This nut closes the swivel of a clip-on microphone, sets how stiffly the arm turns, and holds the rubber sleeve that protects the cable where it comes out.

Take the face towards the clip as zero. It presses on a disc spring with a 6.2 mm bore, with 75 N. A hollow pivot, threaded M6 x 0.5, comes through and ends at 3.3 mm. The sleeve's flange, 6.5 mm across and 1.5 mm thick, lies against that end and must be trapped there. Beyond the flange the sleeve has a neck, 4.6 mm across and 0.9 mm long, and then widens to 5.2 mm.

It is adjusted once, by hand, with thread lock. It is on show, next to the player's fingers and sleeves. 20,000 a year.

Three things happen in one small part: a thread, a trap for the flange and a smooth outside. I turn it from 8 mm brass bar, which takes the fine thread well, and paint it black.

The thread is 3.2 mm long, over six turns, for 75 N. Behind it a room of 6.6 mm diameter and 1.6 mm length takes the flange. The pivot reaches 0.1 mm into that room, so the 1.5 mm flange is held between the pivot's end and the nut's end wall. That wall is 0.9 mm thick with a 4.6 mm mouth, and fits the sleeve's neck; the soft sleeve is pulled through it before assembly.

The 8 mm outside covers the disc spring's bore and leaves 0.7 mm of wall round the room. The outer edge is rounded to 0.8 mm, so that it doesn't catch on cloth. A knurl rolled near the clip, not drawn here, gives the fingers a grip for setting.

CAD program (CadQuery, mm):

```python
"""Pivot nut."""

import cadquery as cq

PIVOT_D = 6
NUT_D, NUT_L, NUT_ROUND = 8, 5.7, 0.8  # the cap nut sets the swivel's friction to 0.13 N m, and traps the flange of the strain relief
NUT_THREAD_L, NUT_ROOM, NUT_ROOM_L, NUT_MOUTH = 3.2, 6.6, 1.6, 4.6

thread = cq.Workplane("XY").circle(PIVOT_D / 2).extrude(NUT_THREAD_L)
room = cq.Workplane("XY", origin=(0, 0, NUT_THREAD_L)).circle(NUT_ROOM / 2).extrude(NUT_ROOM_L)

nut = (
    cq.Workplane("XY")
    .circle(NUT_D / 2)
    .extrude(NUT_L)
    .faces(">Z")
    .edges()
    .fillet(NUT_ROUND)
    .faces(">Z")
    .workplane(origin=(0, 0, NUT_L))
    .hole(NUT_MOUTH)
    .cut(thread)
    .cut(room)
)

result = nut
```
